Inside a clamp's piston, two 5 mm steel balls follow a cam, and each needs something hard behind it. That is this part. Measure outward from the piston's axis. The ball's centre is at 5.75 mm. The hole for your part has a shoulder at 6.75, with a 5.2 mm opening for the ball, is 6.3 mm across up to 7.25, then reamed 6.50 to 6.52 mm up to about 13.9. A wear ring with a 29 mm inside diameter closes over it.

When the clamp is jammed at full pressure, the ball pushes outward with 830 N and sideways with 650 N. In normal work it turns in place, greased. The part must never shift or need setting. We use 4,000 a year.

A ball that turns under load wants hard, smooth steel, so the seat is 100Cr6: turned, cupped with a ball mill, hardened through, ground outside and lapped in the cup.

The cup's radius is 2.52 mm against the ball's 2.5. The two pushes make 1,050 N, at 38° to the seat's axis. This close fit spreads them over a spot about 2.6 mm wide, which lies off centre and just reaches the edge of the 4.6 mm mouth. The pressure peaks at about 300 MPa, which is little for hardened 100Cr6. The cup is 1.5 mm deep, which puts the ball's centre at 5.75 mm when the nose stands on the shoulder, so nothing is set by hand.

The outside is ground to 6.53 mm h6, so it is never under 6.521 mm, tight in any hole within the band, and goes in with retaining compound. About 5.9 mm of full grip gives 120 mm², so 830 N is 7 MPa, against the compound's 22. The hole's wall takes the sideways 650 N. The nose is reduced to 6.2 mm to pass the unreamed end of the hole. At 7.4 mm long, the seat ends just clear of the wear ring.

The model, in CadQuery:

```python
"""Ball seat. z counts outward from its nose, which stands 6.75 mm from the piston's axis."""

import cadquery as cq

EDGE = 0.3  # broken edges
BALL_D = 5
TRACK_R = 5.75
SEAT_D = 6.5
SEAT_GRIP = 0.03
SEAT_R, SEAT_L = TRACK_R + 1, 7.4  # it stands on a shoulder this far from the axis, and ends just under the wear ring
SEAT_NOSE_D = 6.2
SEAT_NOSE_L = 0.6
CUP_R = BALL_D / 2 + 0.02  # the seat's cup takes all of the ball's load
CUP_DEPTH = TRACK_R + BALL_D / 2 - SEAT_R

outer, nose = (SEAT_D + SEAT_GRIP) / 2, SEAT_NOSE_D / 2
seat = (
    cq.Workplane("XZ")
    .polyline([
        (0, 0), (nose, 0), (nose, SEAT_NOSE_L), (outer, 2 * SEAT_NOSE_L),  # nose and lead-in
        (outer, SEAT_L - EDGE), (outer - EDGE, SEAT_L), (0, SEAT_L)])
    .close()
    .revolve(360, (0, 0, 0), (0, 1, 0))
    .cut(cq.Workplane("XY", origin=(0, 0, CUP_DEPTH - CUP_R)).sphere(CUP_R))
)

result = seat
```
